The round hub of a swinging arm turns in a slot at the front of a steady rest. On the side toward the slide, a strip must close the gap between hub and frame against chips.

- It lies in a recess across the frame's front, 36 mm wide, 5 mm deep and 320 mm long. Datum: the recess's closed edge and the frame's outer face.
- The hub has a radius of 175 mm and is 179 mm wide, in a slot 180 mm wide at the middle of the length. Its axis lies 170.1 mm from the closed edge and 109.5 mm below the outer face.
- M6 threads lie 10 mm from the closed edge, at the middle and 126 mm to each side.
- The hub swings 30° and must not be scored if a chip jams or the strip shifts.
- Coolant; no load.
- 20 a year.

The strip may touch a steel hub, so it has to be the softer of the two and must not rust. Brass sheet, 5 mm thick, fills the recess flush and is simply laser-cut.

It is 35.6 mm wide, 0.4 mm less than the recess, so it drops in without fitting. At the middle a notch 180 mm long sets the edge back to 29 mm from the closed side. There its lower corner is √(141.1² + 104.5²) = 175.6 mm from the hub's axis, which leaves about 0.6 mm. Even if the strip sits 0.2 mm toward the hub, it stays clear.

Beside the notch the strip keeps its full width and covers the recess on both sides of the slot. Three 6.6 mm holes take the screws.

The part in OpenSCAD (millimetres):

```openscad
// Inner wiper.
// X runs from the recess's closed edge toward the hub, Y from the middle of the length,
// Z from the recess's floor; the frame's outer face is at Z = PLATE_T.

$fn = 96;

WIDTH = 320;
GAP = 180;
PLATE_T = 5;
INNER_W = 36;
INNER_NOTCH = 7;
INNER_PLAY = 0.4;  // of the inner wiper in its recess

INNER_HOLES = [for (y = [-126, 0, 126]) [10, y]];
INNER_HOLE_D = 6.6;

module wiper() {
    linear_extrude(PLATE_T)
        difference() {
            translate([INNER_W / 2, 0])
                square([INNER_W - INNER_PLAY, WIDTH], center = true);
            translate([INNER_W, 0])
                square([2 * INNER_NOTCH, GAP], center = true);
            for (p = INNER_HOLES)
                translate(p)
                    circle(d = INNER_HOLE_D);
        }
}

wiper();
```
